Background: balls pass through this short tube into a launching head, which tilts with it and turns round it. Datum: the tilt axis at x = 0, x forward along the ball line; left and right as seen from the front; mm.

- Balls: 40.0 to 40.6; a stuck one should be visible.
- Fork: cheeks 52 apart inside. M4 pivots, whose 7 mm hexagons sit in this piece; the right one clamps the tilt by hand against 0.27 N m.
- Tilt ends at 20° down and 30° up, against fork faces at x = −8, 22 to 26 above and below the ball line.
- Head: 48.3 bores at x = 11 to 13.6 and 25.3 to 28.4; a groove at x = 28.5 to 31.5, radius 28.8, takes the thrust.
- Roll ends at 100° each way, on head faces 9.9 to the right of its upright middle plane, 24.6 to 27.6 above and below the ball line.
- A leaf spring, 6 wide, is riveted inside the top at x = 9, on a seat at radius 22.4.
- 10,000 a year.

A clear tube that is clamped and knocked suggests polycarbonate. It is moulded, with one slide from the rear for the bore and one from above for the rivet's hole.

The bore runs from 43.4 mm at the back to 42.7 mm at the front, and the outside is 48 mm, so the head's bores turn on it with 0.3 mm of play. A flange at the front, 52 mm across, sits in the head's groove. A lug on it, 10 mm wide, meets the head's stop faces after 100° either way.

Two round pads, 15 mm across, reach out to the fork's cheeks. The right cheek is clamped straight on its pad. Slots open to the rear take the pivots' hexagons, so no spanner is needed inside, and leave 2.2 mm of wall under them.

The rear end is cut to two raked faces, each of which lies flat on the fork at one end of the tilt. The spring's seat leaves 1.6 mm of wall for its rivet.

The part in build123d (millimetres):

```python
"""Barrel. X forward along the ball line, Y up, Z along the tilt axis to the left, as seen from the front."""

import math
from build123d import *

DRAFT, RIB_DRAFT = 1, 0.6
PIVOT_HOLE = 4.2
TUBE_R, BORE_R = 24, 21.6
PAD_Z = 26
TILT_RANGE = (-20, 30)
TILT_STOP = 8
FLANGE_X = (28.6, 31.4)
FLANGE_R = 26
POCKET_Z, PAD_D = 23.8, 15
LEAF_X = 5.5
LEAF_SEAT = 22.4
RIVET_HOLE = 2.1
LEAF = (0.1, 6, 7, 15, 3, 20, 45)  # thickness, width, foot, ramp, tail, the two bends
MUZZLE = 103
ROLL_LUG = (5, 28)


def figure(points):
    """A closed outline through (x, y) or (x, y, corner radius)."""
    corners = []
    for before, p, after in zip(points[-1:] + points, points, points[1:] + points[:1]):
        at, a, b = Vector(p[:2]), *(Vector(q[0] - p[0], q[1] - p[1]).normalized() for q in (before, after))
        half, r = math.radians(a.get_angle(b)) / 2, p[2] if len(p) > 2 else 0
        corners.append((at + a * (r / math.tan(half)), at + (a + b).normalized() * (r / math.sin(half) - r), at + b * (r / math.tan(half))) if r else (at,))
    with BuildSketch() as outline:
        with BuildLine():
            for corner, after in zip(corners, corners[1:] + corners[:1]):
                if len(corner) > 1:
                    ThreePointArc(*corner)
                Line(corner[-1], after[0])
        make_face()
    return outline.sketch


def oblong(x0, x1, y0, y1, *radius):
    return figure([(x0, y0, *radius), (x1, y0, *radius), (x1, y1, *radius), (x0, y1, *radius)])


def drafted(sketch, wide, narrow, angle=DRAFT):
    """The sketch lies at the height `wide`, and draws in toward `narrow`."""
    base = Plane((0, 0, wide), x_dir=(1, 0, 0), z_dir=(0, 0, narrow - wide))
    with BuildPart() as prism:
        extrude(sketch.moved(Location((0, 0, wide))), abs(narrow - wide), dir=base.z_dir)
        if angle:
            draft([face for face in prism.faces() if abs(face.normal_at().Z) < 0.5], base, angle)
    return prism.part


def pin(x, y, root, tip, d, angle=RIB_DRAFT):
    """A boss, or the core of a hole: d across at its tip, wider at its root."""
    high, plane = abs(tip - root), Plane((x, y, root), x_dir=(1, 0, 0), z_dir=(0, 0, tip - root))
    return Solid.make_cone(d / 2 + high * math.tan(math.radians(angle)), d / 2, high, plane) if angle else Solid.make_cylinder(d / 2, high, plane)


def turned(points, axis=Axis.Z, arc=360):
    """An outline of (radius, z) turned about Z, or of (x, radius) about X."""
    with BuildPart() as body:
        revolve(Plane.XZ * figure(points) if axis == Axis.Z else figure(points), axis, arc)
    return body.part.rotate(axis, -arc / 2) if arc < 360 else body.part


def raked(reach, lean_low, lean_high, front):
    """What lies ahead of two faces that stand `reach` behind the pivot, and lie flat at the two ends of its swing."""
    low, high = math.radians(lean_low), math.radians(lean_high)
    x_at = lambda lean, y: (y * math.sin(lean) - reach) / math.cos(lean)
    meet = reach * math.sin((low + high) / 2) / math.cos((high - low) / 2)
    return figure([(x_at(low, -40), -40), (front, -40), (front, 40), (x_at(high, 40), 40), (x_at(high, meet), meet)])


def barrel_hollow():
    """All that the rear slide forms: the bore, the slots that hold the pivots' hexagons, and the ball spring's seat."""
    with BuildPart() as hollow:
        add(Plane.YZ * pin(0, 0, -40, FLANGE_X[1] + 1, 2 * BORE_R - 0.5, 0.5))
        add(drafted(figure([(-40, -3.85), (2.02, -3.47), (4.04, 0), (2.02, 3.47), (-40, 3.85)]), -POCKET_Z, POCKET_Z, 0))
        end = LEAF_X + LEAF[2] + 1  # the seat runs out from here, clear of the spring's ramp
        extrude(figure([(-40, 15), (end + 9, 15), (end + 9, LEAF_SEAT - 1.4), (end, LEAF_SEAT), (-40, LEAF_SEAT)]), LEAF[1] / 2 + 0.2, both=True)
    return hollow.part


def rivet_hole():
    return Plane.XZ * pin(LEAF_X + LEAF[2] / 2, 0, -50, -LEAF_SEAT, RIVET_HOLE, 0)


with BuildPart() as barrel:
    add(turned([(-7.5, 0), (FLANGE_X[1], 0), (FLANGE_X[1], BORE_R - 1), (FLANGE_X[1] - 0.25, FLANGE_R), (FLANGE_X[0] + 0.15, FLANGE_R), (FLANGE_X[0], TUBE_R), (-7.5, TUBE_R)], Axis.X))
    pad = [(PAD_D / 2 + 0.4, 0), (PAD_D / 2, PAD_Z - 0.8), (PAD_D / 2 - 0.8, PAD_Z), (0, PAD_Z)]
    add(turned(pad + [(r, -z) for r, z in pad[:0:-1]]))  # a pad on each side; the fork's right cheek is clamped straight on its own
    extrude(raked(TILT_STOP, *TILT_RANGE, MUZZLE), 40, both=True, mode=Mode.INTERSECT)
    add(drafted(oblong(FLANGE_X[0] + 0.2, FLANGE_X[1] - 0.3, -ROLL_LUG[0], ROLL_LUG[0]), TUBE_R, ROLL_LUG[1]))  # stops the roll
    add([barrel_hollow(), rivet_hole(), pin(0, 0, -40, 40, PIVOT_HOLE, 0)], mode=Mode.SUBTRACT)

result = barrel.part
```
